Design the hood over a small drone's two circuit boards, 300 a year, to IP51. Datum: top of the chassis plate at the craft's centre, nose toward -y, mm.

- Foam on the plate, 2 high when squeezed, seals the rim within x ±18.5, y -22.6 to 30.
- Four posts at (±12.75, 10.75) and (±12.75, -14.75), 3.6 across, end at z 12.5. Each takes an M2 screw with a 5 mm washer.
- Silicone grommets round the posts, 6.2 across, hold the upper board. Their tops are at z 9.0 and want 0.3 of squeeze.
- The lower board leaves at the front as a tongue 19 wide, its top at z 3.2, with 2 mm foam on it.
- USB Micro-B socket facing +x at y -2, z 9.2. A silicone dust cap with a 9.0 x 3.8 plug shuts its opening in flight.
- Status lamp under (-12.5, 6.1), for a 2 mm light pipe.
- The guard plate above, underside at z 15.5 and 1.5 thick, needs support at (0, 25) and locating in 2.2 holes at (±8.5, -20).
- Propeller blades sweep over the corners at z 15.

So many small features on one thin hood suit sintered PA12; the loose powder comes out through the open side, whichever way up it is printed. Walls and roof are 0.8 mm.

The roof's top is level with the posts at z 12.5, which leaves about 2.5 mm under the blades. The posts pass through 4.1 mm holes, and the screws tighten on metal instead of nylon. Foam and grommets push the hood up against the washers, which cover the holes.

Sleeves round these holes reach down to z 8.7 and squeeze the grommets by 0.3 mm. Two shouldered pegs and one plain rest rise to z 15.5 and carry the guard at three points. The 1.7 mm peg ends pass through the guard's holes.

At the front, a 19.7 mm wide opening takes the board's tongue. A land above it presses the 2 mm foam to 1.35 mm. The side has an 8.4 x 3.2 mm USB opening, which grips the cap's plug by 0.3 mm all round, and the roof a 2.3 mm hole for the light pipe.

CAD program (CadQuery, mm):

```python
"""Electronics cover. Hood over both boards; its pegs and rest carry the upper guard's spine.
Its screws tighten on the posts, which pass the roof; gasket and grommets press it up against their washers."""

import cadquery as cq

SIDES = (1, -1)
LEAD_IN = 0.3
DECK = 33.5
PLATE_T = 1.5
STANDOFF_L = 14
LOWER_TOP = DECK + PLATE_T
UPPER = LOWER_TOP + STANDOFF_L
UPPER_TOP = UPPER + PLATE_T
STACK_Y, STACK_PITCH, SPACER_H = -2, 25.5, 2
DRIVER_Z, DRIVER_T, FLIGHT_Z, FLIGHT_T = DECK + SPACER_H, 1.2, 40.5, 1
BOARD_X = 16.5
BOARD_REAR = 22.5
DRIVER_OUTLINE = [(9.5, -31.5, 2), (9.5, -19, 1), (BOARD_X, -19, 3), (BOARD_X, 17, 1), (9, BOARD_REAR, 1)]
POST_STEM_D = 3.6
GROMMET_D = 6.2
GROMMET_LIP = 1
POST_Z = DRIVER_Z + DRIVER_T
BODY_X = 18.5
BODY_REAR = 30
WALL = 1
COVER_FRONT = -22.6
COVER_TOP = 46
THIN_WALL = 0.8
GASKET_W = 2.2
TONGUE_WAY = 2 * DRIVER_OUTLINE[0][0] + 0.7
TONGUE_GAP = 1.35
COVER = [(BODY_X, COVER_FRONT, 4.5), (BODY_X, 25, 3), (14.5, BODY_REAR, 3)]
PEG_AT, PEG_D, REST_Y = (8.5, -20), 1.7, 25
USB_W, USB_H, USB_Z = 8.4, 3.2, FLIGHT_Z + FLIGHT_T + 1.2  # USB Micro-B
STATUS_AT = (-12.5, 8.1)
PIPE_D = 2


def contour(rows):
    """A closed outline through rows of x, y and corner radius."""
    points = [row[:2] for row in rows]
    sketch = cq.Sketch().polygon(points + points[:1])
    for x, y, r in rows:
        if r:
            sketch.reset().vertices(cq.selectors.NearestToPointSelector((x, y, 0))).fillet(r)
    return sketch.reset()


def both_sides(rows):
    """The whole outline, from its +X half."""
    return rows + [(-x, y, r) for x, y, r in reversed(rows)]


height = COVER_TOP - DECK
roof = height - THIN_WALL

cover = (
    cq.Workplane("XY", origin=(0, 0, SPACER_H))
    .placeSketch(contour(both_sides(COVER)))
    .extrude(height - SPACER_H)
    .faces("<Z")
    .shell(-THIN_WALL)
    .faces(">Z")
    .edges()
    .fillet(THIN_WALL)
)

# Sleeves that press the grommets
sleeves = (
    cq.Workplane("XY", origin=(0, STACK_Y, roof))
    .rarray(STACK_PITCH, STACK_PITCH, 2, 2)
    .circle(GROMMET_D / 2)
    .extrude(FLIGHT_Z + FLIGHT_T + GROMMET_LIP - 0.3 - DECK - roof)
)

peg_points = [(sx * PEG_AT[0], PEG_AT[1]) for sx in SIDES]
seats = (
    cq.Workplane("XY", origin=(0, 0, roof))
    .pushPoints(peg_points + [(0, REST_Y)])
    .circle(1.7)
    .extrude(UPPER - DECK - roof)
)
pegs = (
    cq.Workplane("XY", origin=(0, 0, roof))
    .pushPoints(peg_points)
    .circle(PEG_D / 2)
    .extrude(UPPER_TOP + 0.8 - DECK - roof)
    .faces(">Z")
    .edges()
    .chamfer(LEAD_IN)
)
cover = cover.union(sleeves).union(seats).union(pegs)

stack = cq.Workplane("XY", origin=(0, STACK_Y, height))
cover = (
    cover.copyWorkplane(stack)
    .rarray(STACK_PITCH, STACK_PITCH, 2, 2)
    .hole(POST_STEM_D + 0.5)
    .copyWorkplane(stack)
    .pushPoints([STATUS_AT])
    .hole(PIPE_D + 0.3)
)

# Land that presses the tongue seal
land = cq.Workplane("XY", origin=(0, COVER_FRONT + GASKET_W / 2, POST_Z + TONGUE_GAP - DECK)).box(
    TONGUE_WAY, GASKET_W, 2 * THIN_WALL, centered=(True, True, False)
)

# Ways for the driver board's tongue and the USB plug
tongue_way = cq.Workplane("XY", origin=(0, COVER_FRONT, 0)).box(
    TONGUE_WAY, 4 * WALL, POST_Z + TONGUE_GAP - DECK, centered=(True, True, False)
)
usb_way = (
    cq.Workplane("YZ", origin=(BODY_X, STACK_Y, USB_Z - DECK))
    .placeSketch(cq.Sketch().rect(USB_W, USB_H).vertices().fillet(0.8).reset())
    .extrude(-WALL)
)

result = cover.union(land).cut(tongue_way).cut(usb_way)
```
